Design the part that pulls a pump's inlet against a customer's CF40 flange, which is 70 mm across and 12.7 mm thick with six clearance holes for M6 x 30 bolts on a 58.7 mm circle, at any angle. The pump's sealing head is a separate turned piece on a 42 mm tube, 48.2 mm across and 6.85 mm thick from its back to the tip of its knife, which has to lie 0.65 mm below the new part's own face. A short taper at its back edge takes 0.6 mm off the radius over a length of 2 mm; a 48.15 mm copper gasket lies on its knife and has to be centred. The faces stay 0.3 mm apart when tight, and the joint is baked at 350 °C. Yearly need: 1,500.

Since the customer's holes may stand at any angle, this is a loose ring that turns behind the sealing head. It is turned from 304 bar to the standard 70 x 12.7 mm.

A seat 48.3 mm across and 7.5 mm deep takes the head with 0.1 mm of play, and its wall also centres the gasket. Behind it, 5.2 mm of steel remains as the ledge that pulls on the head. The bore of 43 mm clears the tube by 0.5 mm all round and leaves the ledge about 2 mm of contact beyond the head's taper.

The six holes are tapped M6 right through. The bolts then need no nuts behind the flange, and the thread is two diameters long. The outer edges have 0.3 mm chamfers, and a shallow groove runs round the rim.

The model, in CadQuery:

```python
"""Inlet flange."""

import cadquery as cq

# CF40
D, THICK = 70, 12.7
CIRCLE = 58.7
RECESS, SEAT = 48.3, 7.5
RING_BORE = 43
BOLTS, EDGE = 6, 0.3
RIM_GROOVE_W, RIM_GROOVE_DEEP = 0.6, 0.3
BOLT_D = 6

rim_groove = (
    cq.Workplane("XZ")
    .moveTo(D / 2, -THICK / 2)
    .rect(2 * RIM_GROOVE_DEEP, RIM_GROOVE_W)
    .revolve(360, (0, 0, 0), (0, 1, 0))
)

result = (
    cq.Workplane("XY")
    .circle(D / 2)
    .extrude(-THICK)
    .edges("%CIRCLE")
    .chamfer(EDGE)
    .faces(">Z")
    .workplane()
    .cboreHole(RING_BORE, RECESS, SEAT)
    .polarArray(CIRCLE / 2, 0, 360, BOLTS)
    .hole(BOLT_D)
    .cut(rim_groove)
)
```
